- The idler of a rubber-shod track turns on this fixed part, with seawater as its only lubricant.
- Datum: the track's middle plane. The side plates' inner faces are at +104 and -91.
- A slide block 20 thick lies inside each plate, with a 25 mm reamed bore for this part.
- Idler: plastic, bore 35, end faces at +83.6 and -70.6.
- On the same line each side plate, 12 thick there, has a slot for an M12 bolt with washer.
- The plates are aluminium, left bare where parts clamp on them; the outer one carries a zinc anode.
- Load: 20.5 kN across the idler when a jammed track takes peak torque.
- Sand gets in. Eight a year.

Two reamed blocks and a plain plastic bore call for a stepped round bar. It is 195 long, so it ends level with both side plates' inner faces. Its 24.95 mm ends sit 20 mm deep in the blocks. Between them a 34.7 mm journal leaves the idler 0.3 mm of running play, enough for a water film, and 0.4 mm of end play at each side.

With the load spread along the journal and the blocks' middles 175 apart, the bending moment is about 500 N m. That gives 122 MPa in the journal, below the yield of 316. In seawater 316 can pit in crevices such as the blocks' bores, so it needs the outer plate's zinc anode, which it meets through the bare clamped faces. The idler's bore sees 20.5 kN / (35 x 154) = 3.8 MPa.

Each end has an M12 thread for 16 mm of engagement, so the bolts clamp the axle to the plates and it can't turn. It is turned from bar, with the journal held against the tailstock.

CAD program (FreeCAD, mm):

```python
"""Idler axle."""

from math import ceil
import FreeCAD as App
import Part
from FreeCAD import Vector

BOTH = (1, -1)
PITCH = {3: 0.5, 4: 0.7, 5: 0.8, 6: 1, 8: 1.25, 10: 1.5, 12: 1.75, 16: 2, 20: 2.5}
SLIP = 0.05  # play of the ends in the slide blocks, off the shaft
RUN = 0.3
SIDE_Z = 104
SIDE_T = 12
INNER_T = 25
INSIDE_Z = {1: SIDE_Z, -1: SIDE_Z + SIDE_T - INNER_T}  # from the track's middle to the outer and to the inner plate
SLIDE_T = 20
IDLER_AXLE_D, IDLER_END_D = 35, 25


def section(*corners):
    """Half section of a round piece, from (diameter, z) corners; a third number is the chamfer at that corner."""
    places = [Vector(corner[0] / 2, 0, corner[1]) for corner in corners]
    points = []
    for i, (d, z, *edge) in enumerate(corners):
        if edge:
            for neighbour in (places[i - 1], places[(i + 1) % len(places)]):
                points.append(places[i] + (neighbour - places[i]).normalize() * edge[0])
        else:
            points.append(places[i])
    return Part.Face(Part.makePolygon(points + points[:1]))


def drill(point, out, d, depth):
    """Hole from a point on a face that looks along out."""
    return Part.makeCylinder(d / 2, depth, point, out * -1)


def tap(point, out, size, engaged):
    """Blind thread for a screw that goes in so far: the tap runs 1.5 pitches further, the drill two more."""
    thread = ceil(engaged + 1.5 * PITCH[size])
    return [
        drill(point, out, size, thread),
        drill(point, out, round(size - PITCH[size] + 0.01, 1), thread + 2 * PITCH[size]),
    ]


end, d = IDLER_END_D - SLIP, IDLER_AXLE_D - RUN
outer, inner = ([(0, side * z), (end, side * z, 1), (end, side * (z - SLIDE_T)), (d, side * (z - SLIDE_T), 1)] for side, z in INSIDE_Z.items())
axle = section(*outer, *inner[::-1]).revolve(Vector(0, 0, 0), Vector(0, 0, 1), 360)
for side in BOTH:
    for hole in tap(Vector(0, 0, side * INSIDE_Z[side]), Vector(0, 0, side), 12, 16):
        axle = axle.cut(hole)

result = axle
Part.show(result)
```
